This is the casing round a robot's front end, below the slot that its laser scanner looks through. Positions are x from the centre line, positive to the right, and z above the floor. The casing's outline is 587 mm wide with 83.5 mm corner radii, and 1.5 mm stainless side shells end 93.5 mm behind the front face. The slot's floor is at z 138; a foam bumper hides everything below z 98. Four things must be reached or seen at the front: a 30 mm isolator knob at x −175 and two standard 22 mm panel fittings at x −110 and −65, all at z 117, and a scanner display at x 207, z 116, its readout within 12 mm each side. It is wiped with disinfectant. 80 a year.

Only 40 mm of height shows between bumper and slot, and all the openings must fit in it. The knob's 32 mm hole leaves 1 mm round the knob and runs from z 101 to 133. The two fittings get 22.3 mm holes. The display window is 26 mm wide and 36 mm high, ending 4 mm below the upper edge.

The skirt is one 1.5 mm sheet of 304, the same as the side shells, so its ends butt against theirs and the welds grind flush. It runs from z 60 to 138, so its lower part is tucked behind the bumper.

All openings are laser cut in the flat blank, about 700 mm long. The two corners are then rolled to the 83.5 mm outer radius. The display window reaches x 220 and the bend begins at x 210, so an open window, with only 4 mm of sheet above it, would kink in the rolls. Its cut-out therefore stays in on small tabs until the corner is rolled; then it is snapped out and the edge dressed. Rolling suits 80 a year, because a pressed corner would need its own tool.

The part in CadQuery (millimetres):

```python
"""Service skirt. y runs forward from the robot's middle, with the front face at y 813.5; x is positive to the robot's own right."""

import cadquery as cq

LENGTH = 1975
WIDTH = 606
HEIGHT = 336
BUTTON_HOLE = 22.3  # IEC 60947-5-1 panel hole
CORNER_X, CORNER_Y = 210, 730
SHELL_R = 82
SHELL_T = 1.5
SHELL_Z0 = 60
SLOT_Y = 720
SLOT_Z0 = 138
DISPLAY_X, DISPLAY_Z, DISPLAY_W, DISPLAY_H = 207, 116, 26, 36
ISOLATOR_X, RELEASE_X, RESCUE_X, SERVICE_Z, KNOB_D = -175, -110, -65, 117, 30  # under the front scanner slot


def body_plan(r, z0, z1):
    """The vehicle's plan, with corners of radius r."""
    return (
        cq.Workplane("XY", origin=(0, 0, z0))
        .rect(2 * (CORNER_X + r), 2 * (CORNER_Y + r))
        .extrude(z1 - z0)
        .edges("|Z")
        .fillet(r)
    )


def skirt():
    # The casing under the scanner slot is rolled on its own and butt-welded in
    casing = body_plan(SHELL_R + SHELL_T, SHELL_Z0, SLOT_Z0).cut(body_plan(SHELL_R, SHELL_Z0, SLOT_Z0))
    front = cq.Workplane("XY", origin=(0, SLOT_Y, 0)).box(WIDTH, LENGTH, HEIGHT, centered=(True, False, False))
    return casing.intersect(front)


result = (
    skirt()
    .copyWorkplane(cq.Workplane("XZ", origin=(0, CORNER_Y, 0)))
    .pushPoints([(DISPLAY_X, DISPLAY_Z)])
    .rect(DISPLAY_W, DISPLAY_H)
    .cutBlind(-LENGTH / 2)
    .pushPoints([(ISOLATOR_X, SERVICE_Z)])
    .circle((KNOB_D + 2) / 2)
    .cutBlind(-LENGTH / 2)
    .pushPoints([(x, SERVICE_Z) for x in (RELEASE_X, RESCUE_X)])
    .circle(BUTTON_HOLE / 2)
    .cutBlind(-LENGTH / 2)
)
```
